A toy robot's wheel drive has two identical intermediate gears in series, each of which slows the motion by 4:1 and passes it on. All gears have module 0.3 and 20° pressure angle. Heights are in mm from the lower thrust face.
- Support: a fixed steel pin, 1.0 across; an upper thrust face at 4.4.
- Driven by: a 9-tooth pinion, shift +0.3, 6.75 away, with teeth from 2.4 to 4.6.
- Drives: a wheel with shift -0.3 and teeth between 0.15 and 2.1. It has 36 teeth at 6.75 distance in one place and 45 teeth at 8.1 in the other.
- Worst load: 1.9 mN m at the output side, at up to 750 rpm. The faster gear turns at 3,000 rpm with less.
- Room air, with its changes of humidity; quiet running.
- Yearly need: 800,000, four to a robot.

One shape must serve both places, so the two toothings follow from the shaft distances: a 36-tooth wheel above and a 9-tooth pinion below. I mould them as one piece in nylon, which is quiet and runs on a steel pin with a 1.06 mm bore.

The pinion has a +0.3 shift for stronger roots. The worst tooth force is 1.9 / 1.35 = 1.4 N. With all of it at one tooth's tip, the root sees 6 x 1.4 x 0.675 / (1.8 x 0.44²) = 16 MPa, which nylon carries.

Nylon takes up moisture and swells. The large wheel grows most, so its teeth are thinned by 0.05 mm, against 0.02 mm on the pinion.

The wheel is 1.8 mm wide and the pinion 2.4 mm long. That is 4.2 mm in a room of 4.4 mm, or 0.1 mm of float at each end. The long pinion keeps the gear's own wheel 0.4 to 0.55 mm clear of the one it drives.

CAD program (CadQuery, mm):

```python
"""Compound gear. z = 0 is where wheel and pinion meet, 2.5 above the lower thrust face."""

from math import acos, cos, pi, radians, sin, tan
import cadquery as cq

GEAR_PLAY = 0.06
MODULE = 0.3
PINION_TEETH = 9
WHEEL_TEETH = 36
PRESSURE_ANGLE, SHIFT, THINNING = 20, 0.3, 0.02  # contact ratio 1.25 with all play taken up
NYLON_THINNING = 0.05  # of the compound gear's wheel, which swells in room air
GEAR_W = 1.8
PINION_L = 2.4
PIN_D = 1


def teeth(count, shift, thinning=THINNING):
    """An involute spur gear's outline, with a tooth on +x."""
    alpha, pitch = radians(PRESSURE_ANGLE), MODULE * count / 2
    base, tip, root = pitch * cos(alpha), pitch + MODULE * (1 + shift), pitch - MODULE * (1.25 - shift)
    involute = lambda angle: tan(angle) - angle
    half = lambda r: (MODULE * (pi / 2 + 2 * shift * tan(alpha)) - thinning) / (2 * pitch) + involute(alpha) - involute(acos(min(base / r, 1)))
    at = lambda r, angle: (r * cos(angle), r * sin(angle))
    start = max(base, root)
    radii = [start + (tip - start) * k / 3 for k in range(4)]
    outline = cq.Workplane("XY").moveTo(*at(root, -half(start)))
    for k in range(count):
        middle, following = 2 * pi * k / count, 2 * pi * (k + 1) / count
        if start > root:
            outline = outline.lineTo(*at(start, middle - half(start)))
        outline = (
            outline
            .spline([at(r, middle - half(r)) for r in radii[1:]], includeCurrent=True)
            .threePointArc(at(tip, middle), at(tip, middle + half(tip)))
            .spline([at(r, middle + half(r)) for r in radii[-2::-1]], includeCurrent=True)
        )
        if start > root:
            outline = outline.lineTo(*at(root, middle + half(start)))
        outline = outline.threePointArc(at(root, (middle + following) / 2), at(root, following - half(start)))
    return outline.close()


wheel = teeth(WHEEL_TEETH, -SHIFT, NYLON_THINNING).extrude(GEAR_W)
pinion = teeth(PINION_TEETH, SHIFT).extrude(-PINION_L)
gear = wheel.union(pinion).faces(">Z").workplane(origin=(0, 0, 0)).hole(PIN_D + GEAR_PLAY)

result = gear
```
